- Back half of a control box that hangs under a mirror frame and carries its electrics; 300 a year, indoors.
- Datum: x from the box's middle, y up from its underside, z forward from its back.
- Cover, closing from the front: inside x ±182.5, y 1.5 to 86.5; its top and bottom lips reach back to z 44. M3 screws through its ends at y 19 and 69, z 13.
- Above: a spacer bar, z 8 to 43, with M4 studs at x ±100 and ±165, z 25.5. A 5 mm cable sleeve enters at x 150, z 11.3.
- Supply, M4 fixings at (-30 ±64, 50 ±24). Mains terminal, M4 at (-123, 50 ±22). Circuit board, M3 at (100 ±35.5, 50 ±25.5).
- Cord, 6.5 mm, enters below at x 98, z 25. Its strain relief needs a 12.7 mm hole with flats 11.5 mm apart.
- Cord and mains wires must be tied down; the metal must be earthed.
- Load: 200 N down at z 62.

Everything fixes to the back or passes through top and bottom, so one folded sheet does the work: a U, 363.6 mm long, 84 mm high and 54 mm deep, with an 18 mm flange at each end for the cover's screws.

The material is 1.5 mm aluminium 5052-H32, laser cut, bent to an inside radius of 1.5 mm and powder coated with earth points masked. The load is worst in the bend between top and back: 200 x 61 / 133 mm³ = 92 MPa if the whole length shares it, against a yield of about 190 MPa.

The 54 mm depth gives the cover's lips a 10 mm lap, with 0.5 mm of gap. The end flanges leave 0.2 mm a side. Reliefs of 4.5 mm keep the bends from meeting at the corners.

Holes of 4 and 4.2 mm take clinched studs, nuts and standoffs, so no loose nuts lie behind the box. One more stud hole at the lower left is for earth. Three pairs of 3.2 mm holes take cable ties.

CAD program (FreeCAD, mm):

```python
"""Chassis."""

import math

import FreeCAD as App
import Part
from FreeCAD import Vector

GLASS_T = 4
FILM_T = 0.2
CUSHION_T = 3
SQUEEZE = 1
DIFFUSER_T = 1.5
STRIP_Z = 19.5
BACK_T = 1.2
M3_CLINCH = 4.2
M4 = 4
M4_CLEAR = 4.5
WALL = 1.5
LAND = 3
FILM_Z = BACK_T + CUSHION_T - SQUEEZE
JAW_Z = FILM_Z + FILM_T + GLASS_T + CUSHION_T - SQUEEZE + DIFFUSER_T
DECK = JAW_Z + WALL  # a depth in the mirror frame, from its back
FLOOR = DECK - LAND
LEAD = (150, (BACK_T + FLOOR) / 2)  # the cable sleeve: x, and z from the frame's back
HANGERS = [(s * x, STRIP_Z) for s in (-1, 1) for x in (100, 165)]  # studs that carry the box
PANEL_OUT, BOX_OUT = 8, 2  # from the wall to their backs
BOX_L = 368
BOX_H = 88
SHEET = 1.5
RELIEF = 4.5
CHASSIS_D = 54
END_FLANGE = 18
COVER_PLAY = 0.5
END_PLAY = 0.2
CHASSIS_X = BOX_L / 2 - SHEET - END_PLAY
CHASSIS_Y = SHEET + COVER_PLAY
COVER_SCREWS = [(BOX_H / 2 + s * 25, 13) for s in (-1, 1)]  # y, z in each end
CORD, CORD_D = (98, 25), 6.5  # x, z in the underside
GRIP_D, GRIP_FLATS, INLET_D = 12.7, 11.5, 7  # holes for the strain relief and the grommet's sleeve
BOARD_EDGE = 4.5
CONTROL, CONTROL_L, CONTROL_H = (100, 50), 80, 60
CONTROL_HOLES = [(i * (CONTROL_L / 2 - BOARD_EDGE), j * (CONTROL_H / 2 - BOARD_EDGE)) for i in (-1, 1) for j in (-1, 1)]
SUPPLY = (-30, 50)
SUPPLY_HOLES = [(i * 64, j * 24) for i in (-1, 1) for j in (-1, 1)]
BLOCK = (-123, 50)
BLOCK_HOLES = [(0, -22), (0, 22)]
STUDS = [(cx + x, cy + y) for (cx, cy), holes in ((SUPPLY, SUPPLY_HOLES), (BLOCK, BLOCK_HOLES)) for x, y in holes]
STANDOFFS = [(CONTROL[0] + x, CONTROL[1] + y) for x, y in CONTROL_HOLES]
CHASSIS_EARTH = (-166, 14)
TIES = [(45, 14), (-118, 14), (-150, 72)]  # two for the cord, one for the mains wires to the cover
TIE_T = 1
TIE_HOLE = 3.2

X, Y = Vector(1, 0, 0), Vector(0, 1, 0)


def folded(across, t, width, height):
    """The section of a sheet bent to an inside radius of its thickness t, as a channel of these outside sizes."""

    def at(u, z):
        return Vector(0, BOX_H / 2, z) + across * u

    def line(a, b):
        return Part.LineSegment(at(*a), at(*b)).toShape()

    def arc(a, b, c):
        return Part.Arc(at(*a), at(*b), at(*c)).toShape()

    w = width / 2
    bend = w - 2 * t
    k = t * math.sqrt(0.5)
    return Part.Face(Part.Wire([
        line((-w, height), (-w, 2 * t)),
        arc((-w, 2 * t), (-bend - 2 * k, 2 * t - 2 * k), (-bend, 0)),
        line((-bend, 0), (bend, 0)),
        arc((bend, 0), (bend + 2 * k, 2 * t - 2 * k), (w, 2 * t)),
        line((w, 2 * t), (w, height)),
        line((w, height), (w - t, height)),
        line((w - t, height), (w - t, 2 * t)),
        arc((w - t, 2 * t), (bend + k, 2 * t - k), (bend, t)),
        line((bend, t), (-bend, t)),
        arc((-bend, t), (-bend - k, 2 * t - k), (-w + t, 2 * t)),
        line((-w + t, 2 * t), (-w + t, height)),
        line((-w + t, height), (-w, height)),
    ]))


m, half = SHEET / 2, BOX_H / 2 - CHASSIS_Y
low, high = CHASSIS_Y + m, BOX_H - CHASSIS_Y - m

length = 2 * (CHASSIS_X - COVER_PLAY)
chassis = folded(Y, SHEET, 2 * half, CHASSIS_D).translated(X * (-length / 2)).extrude(X * length)
corners = [
    e for e in chassis.Edges
    if e.BoundBox.ZMin > CHASSIS_D - 0.01 and e.BoundBox.XLength < 0.01
]
chassis = chassis.makeFillet(2, corners)

# corner reliefs
reliefs = [
    Part.makeBox(2 * RELIEF, BOX_H, 2 * RELIEF, Vector(s * CHASSIS_X - RELIEF, 0, -RELIEF))
    for s in (-1, 1)
]
depth = 2 * (half - RELIEF)
ends = folded(X, SHEET, 2 * CHASSIS_X, END_FLANGE).translated(Y * (-depth / 2)).extrude(Y * depth)
chassis = chassis.cut(reliefs).fuse(ends).removeSplitter()

holes = []
tie_holes = [(x, y + s * (CORD_D + TIE_T) / 2) for x, y in TIES for s in (-1, 1)]
for d, places in ((TIE_HOLE, tie_holes), (M3_CLINCH, STANDOFFS), (M4, [*STUDS, CHASSIS_EARTH])):
    holes += [Part.makeCylinder(d / 2, 4 * SHEET, Vector(x, y, -2 * SHEET)) for x, y in places]

holes += [Part.makeCylinder(M3_CLINCH / 2, BOX_L, Vector(-BOX_L / 2, y, z), X) for y, z in COVER_SCREWS]

# flats keep the strain relief from turning
grip = Part.makeCylinder(GRIP_D / 2, 2 * SHEET, Vector(0, 0, -SHEET))
grip.rotate(Vector(0, 0, 0), X, -90)
grip = grip.common(
    Part.makeBox(GRIP_FLATS, 4 * SHEET, 2 * GRIP_D, Vector(-GRIP_FLATS / 2, -2 * SHEET, -GRIP_D))
)
holes.append(grip.translated(Vector(CORD[0], low, CORD[1])))

for d, places in ((INLET_D, [LEAD]), (M4_CLEAR, HANGERS)):
    holes += [
        Part.makeCylinder(d / 2, 2 * SHEET, Vector(x, high - SHEET, PANEL_OUT - BOX_OUT + z), Y)
        for x, z in places
    ]

chassis = chassis.cut(holes)

result = chassis
Part.show(result)
```
